- Guides and seals a piston rod where it leaves an air cylinder and enters a greased chamber.
- Datum: the cylinder's roof, seen from inside; up is out of the cylinder.
- Rod: ground steel, 13.95 diameter, 12 mm stroke, a million cycles a year. Side force on this guide up to 1.8 kN.
- Housing: aluminium, bore of 18 through the roof, 6 mm to the chamber's floor, which sliding jaws sweep. An O-ring 18 x 1 lies in a recess of 20.8 diameter, 0.75 deep, in the roof.
- Pressure: up to 8 bar from below.
- Rod seal: X-ring 14 x 1.78.
- Inside the cylinder a spring of 25 inner diameter surrounds the part, and the piston's hub, inside that spring, rises to 16 below the roof.
- 400 a year.

Phosphor bronze suits a ground steel rod with little grease. I turn neck, shoulder, bore and seal groove in one chucking, so they share one axis.

The bush goes in from inside the cylinder. Its 18.035 mm neck presses into the roof, and a 23 mm shoulder rests against the roof. Air then pushes it onto its seat, not out of it, and the shoulder traps the O-ring. The neck is 5.8 mm high, 0.2 mm short of the jaws' floor.

The bore is turned to 14.02 mm. Pressing closes it by about 0.02 in the neck, which leaves 0.05 mm on the rod there. The body is not squeezed and keeps 0.07 mm. The body reaches 11 mm down, with the X-ring's groove near its lower end. Above the groove 12.75 mm of bore guides the rod, so 1.8 kN gives 1800/(14 × 12.75) = 10 MPa once the bore has worn in. Until the neck has worn by 0.01 mm, its 5.4 mm can carry the load alone, at 1800/(14 × 5.4) = 24 MPa. The spring clears the body by 1 mm all round, and the piston's hub stays 5 mm below it.

CAD program (FreeCAD, mm):

```python
"""Rod bush."""

import FreeCAD as App
import Part
from FreeCAD import Vector

EDGE, SMALL_EDGE = 0.6, 0.4
ROD_D = 14
BUSH_SEAT_D, BUSH_PRESS, BUSH_NECK_H, BUSH_D, BUSH_H = 18, 0.035, 5.8, 23, 11
BUSH_BORE = ROD_D + 0.02  # pressing closes it by 0.02 in the neck
PRESS_LEAD = 0.15
PRESS_LEAD_L = 0.6
ROD_GROOVE_D, ROD_GROOVE_W, ROD_GROOVE_LIP = 17.1, 2.15, 1.5

rod, neck, body, c = BUSH_BORE / 2, (BUSH_SEAT_D + BUSH_PRESS) / 2, BUSH_D / 2, SMALL_EDGE
groove, groove_z = ROD_GROOVE_D / 2, ROD_GROOVE_LIP - BUSH_H
points = [(rod, -BUSH_H), (body - EDGE, -BUSH_H), (body, EDGE - BUSH_H), (body, 0), (neck, 0),
          (neck, BUSH_NECK_H - PRESS_LEAD_L), (neck - PRESS_LEAD, BUSH_NECK_H), (rod + c, BUSH_NECK_H),
          (rod, BUSH_NECK_H - c),
          (rod, groove_z + ROD_GROOVE_W), (groove, groove_z + ROD_GROOVE_W), (groove, groove_z), (rod, groove_z)]
profile = Part.Face(Part.makePolygon([Vector(x, 0, z) for x, z in points + points[:1]]))
bush = profile.revolve(Vector(0, 0, 0), Vector(0, 0, 1), 360)

result = bush
Part.show(result)
```
